A robot arm and its stand, 84 kg together, rest on four welded legs. Each leg needs a foot that spreads its load and ties it to a concrete floor. Measure from the leg's centreline.

- The leg is a 50 x 50 mm square tube, welded upright on the foot all round.
- One M12 anchor stands 82 mm outward from the centreline, square to a face of the leg. Its washer is 24 mm across.
- A 6 mm gusset is welded between leg and foot, in line with the anchor. It covers the foot for 38 mm from the leg's face.
- When the arm accelerates, the anchor pulls with up to 1.2 kN.
- Indoor floor, wiped clean; people walk past.
- 4,000 a year.

This is a plate in bending, so I cut it from 8 mm S235, which welds readily to the leg. The laser makes outline and hole in one pass, with no tooling.

The anchor pulls 57 mm from the tube's face. Without any help from the gusset, the stress there is 1,200 × 57 / (66 × 8² / 6) = 97 MPa, well under 235.

A width of 66 mm leaves 8 mm beside the tube on both sides for the fillet weld, and the plate runs 8 mm past the tube at the back for the same reason. At the front it ends 21 mm beyond the anchor, so the washer bears fully. That makes it 136 mm long. The hole is 13.5 mm, which gives the M12 some room for a drilled floor. The corners are rounded by 3 mm, and tumbling takes the sharp edges off before coating.

The model, in CadQuery:

```python
"""Stand foot."""

import cadquery as cq

CLEAR = {3: 3.4, 4: 4.5, 5: 5.5, 6: 6.6, 8: 9, 12: 13.5}
PAD_W, PAD_L, PAD_T, PAD_BACK, ANCHOR = 66, 136, 8, 33, (0, 82)


def make_stand_foot():
    return (
        cq.Workplane("XY")
        .center(0, PAD_L / 2 - PAD_BACK)
        .rect(PAD_W, PAD_L)
        .extrude(PAD_T)
        .edges("|Z")
        .fillet(3)
        .cut(cq.Workplane("XY").center(*ANCHOR).circle(CLEAR[12] / 2).extrude(PAD_T))
    )


result = make_stand_foot()
```
